The left ankle of an exoskeleton turns in two plates; design the outer one. The datum is the ankle's axis, at the middle of the shin bone's end. That end is 14 mm wide and reaches 20 in front of the axis and 39 behind, with a 37 mm hub standing 4 proud on each side and a 32 mm thrust washer 0.4 proud of each hub. A needle bearing, 28 outside and 10 long, starts 11.5 outward from the middle. A push rod's eye, 14.8 wide, hangs on an 8 mm pin, ground to 7.97, 75 behind the axis, and a 6 mm stop pin sits 32.5 behind and 13 above. The inner plate, which carries the foot, meets this part 7.5 inward from the middle. Its three M5 screws are 50 behind at axis height, and 29.5 in front at 1.5 and 12.5 below. The rod pulls with 2.1 kN, shared by both plates; a heavy step loads the bearing with 7.4 kN. One a year.

Both plates have to act as one lever, or the pin would tilt in its bearings. So this one has a 10 mm cheek and two feet that reach across to the inner plate: a block 13 mm long in front of the ankle, and a 13 mm pillar between the bone's end and the rod's eye. The M5 threads run into them, 14 mm deep.

The cheek is recessed by 4 mm, 38 across, to clear the bone's hub. That leaves 6 mm, too short for the bearing, so a 36 mm boss stands 4 mm out on the far side and makes the seat 10 long. The wall round the bearing is 4 mm.

Half the rod's pull bends the cheek to about 20 MPa beside the stop pin's hole, where it's some 40 mm high. The holes for rod pin and stop pin are reamed under size, to hold both by a press fit. I mill it from 7075, from both faces.

The model, in build123d:

```python
"""Left ankle lever. The origin is the brief's datum; X points back, Y down and Z inward."""

import math
from build123d import *

TIGHT = {6: 5.98, 8: 7.98}  # dowel reamers, for m6 pins that must stay put
PITCH = {2.5: 0.45, 3: 0.5, 4: 0.7, 5: 0.8, 6: 1, 8: 1.25}
CLEAR = {2.5: 2.9, 3: 3.4, 4: 4.5, 5: 5.5, 6: 6.6, 8: 9}
ANKLE_LEVER = 75
PIN_D = 8
RUNNING_PIN_SEAT = PIN_D - 0.06
FORK = 35
FORK_GAP = 15
PIVOT_D = 22
PIVOT_NOSE_D = 20
NEEDLE_SIZES = {"HK2210": (PIVOT_D, 28, 10), "HK2216": (PIVOT_D, 28, 16), "HK2016": (PIVOT_NOSE_D, 26, 16)}  # ankle; hip, back and front
PIVOT_SEAT, NOSE_SEAT = (NEEDLE_SIZES[size][1] - 0.04 for size in ("HK2216", "HK2016"))  # R7 for a drawn cup in aluminium
HUB_D = 37
ANKLE_HUB, ANKLE_BOSS = 4, (46, 36)  # how far the bone's hub stands out; length and width of a plate's boss, which is round here and takes the width alone
WEB_X, WEB_D = 50, 13
SENSOR_CAP_SCREWS = [(-19, 0), (19, 0)]
ANKLE_LEVER_SCREWS, ANKLE_STOPS = [(WEB_X, 0), (-29.5, 1.5), (-29.5, 12.5)], [(32.5, -13)]
UPRIGHT_FRONT = -36
UPRIGHT_BACK = 18
LOW = (Align.CENTER, Align.CENTER, Align.MIN)
CUT = Mode.SUBTRACT


def posts(points, d, z0, z1, mode=Mode.ADD, on=Plane.XY):
    with Locations(*[on.location * Pos(x, y, min(z0, z1)) for x, y in points]):
        Cylinder(d / 2, abs(z1 - z0), align=LOW, mode=mode)


def holes(points, d, z0, z1, on=Plane.XY):
    posts(points, d, z0, z1, CUT, on)


def tapped(points, d, z0, z1, on=Plane.XY):
    """Blind threads from the face z0 to z1; the core hole runs three pitches further."""
    holes(points, d, z0, z1, on)
    holes(points, round(d - PITCH[d], 2), z1, z1 + math.copysign(3 * PITCH[d], z1 - z0), on)


def sunk(points, mouth, hole, z, way, on=Plane.XY):
    """90 degree countersinks or lead-ins in the face z, which looks up (way 1) or down (-1)."""
    with Locations(*[on.location * Pos(x, y, z) * Rot(90 + 90 * way, 0, 0) for x, y in points]):
        Cone(mouth / 2, hole / 2, (mouth - hole) / 2, align=LOW, mode=CUT)


def block(x0, x1, y0, y1, z0, z1, r=0, mode=Mode.ADD, on=Plane.XY):
    slab(outline([(x0, y0, r), (x1, y0, r), (x1, y1, r), (x0, y1, r)]), z0, z1, mode, on)


def slab(sketch, z0, z1, mode=Mode.ADD, on=Plane.XY):
    extrude(on.location * Pos(0, 0, min(z0, z1)) * sketch, abs(z1 - z0), dir=on.z_dir, mode=mode)


def nearest(sketch, x, y):
    return sketch.vertices().sort_by_distance((x, y, 0))[0]


def outline(corners):
    """A polygon; a third number rounds that corner."""
    with BuildSketch() as sketch:
        with BuildLine():
            Polyline(*[c[:2] for c in corners], close=True)
        make_face()
        for x, y, *r in corners:
            if r and r[0]:
                fillet(nearest(sketch, x, y), r[0])
    return sketch.sketch


def slot(length, width, at=(0, 0), angle=0):
    with BuildSketch() as sketch:
        with Locations(at):
            SlotOverall(length, width, rotation=angle)
    return sketch.sketch


def handed(part, side, about=Plane.XZ, lying=Location()):
    """The left piece as it is, or mirrored for the right side."""
    with BuildPart() as piece:
        add(lying * (part if side > 0 else mirror(part, about, mode=Mode.PRIVATE)))
    return piece.part


CENTRE = [(0, 0)]
CHEEK = FORK_GAP / 2
LEVER_SEAT = FORK / 2 - 5.5
ANKLE_FACE = FORK / 2 + ANKLE_HUB


def cheek_features(way):
    """The inner plate (way 1) takes the screws' heads; this one (way -1) takes their threads and holds the pins."""
    inside, outside, floor, (length, width) = way * CHEEK, way * ANKLE_FACE, way * (CHEEK + ANKLE_HUB), ANKLE_BOSS
    if way > 0:
        slab(slot(length, width), inside, outside)
    else:
        posts(CENTRE, width, inside, outside)
    holes(CENTRE, HUB_D + 1, inside, floor)
    holes(CENTRE, PIVOT_SEAT, inside, outside)
    sunk(CENTRE, PIVOT_SEAT + 1, PIVOT_SEAT, floor, -way)
    holes([(ANKLE_LEVER, 0)], PIN_D if way > 0 else RUNNING_PIN_SEAT, inside, outside)
    holes(ANKLE_STOPS, 6 if way > 0 else TIGHT[6], inside, outside)
    if way > 0:
        holes(ANKLE_LEVER_SCREWS, CLEAR[5], inside, outside)
        holes(ANKLE_LEVER_SCREWS, 9.2, LEVER_SEAT, outside)
        tapped(SENSOR_CAP_SCREWS, 3, outside, outside - 7)
    else:
        tapped(ANKLE_LEVER_SCREWS, 5, CHEEK, CHEEK - 14)


ANKLE_CHEEK = [(UPRIGHT_FRONT, -5, 3), (-23, -5, 6.5), (-15, -22, 12), (20, -22, 20), (ANKLE_LEVER + 16, -15, 14), (ANKLE_LEVER + 16, 15, 14)]
side = 1

with BuildPart() as lever:
    slab(outline(ANKLE_CHEEK + [(UPRIGHT_BACK, 21, 20), (UPRIGHT_FRONT, 21, 5)]), -FORK / 2, CHEEK)
    block(-23, 100, -30, 30, -CHEEK, CHEEK, mode=CUT)
    posts([(WEB_X, 0)], WEB_D, -CHEEK, CHEEK)
    cheek_features(-1)

result = handed(lever.part, side)
```
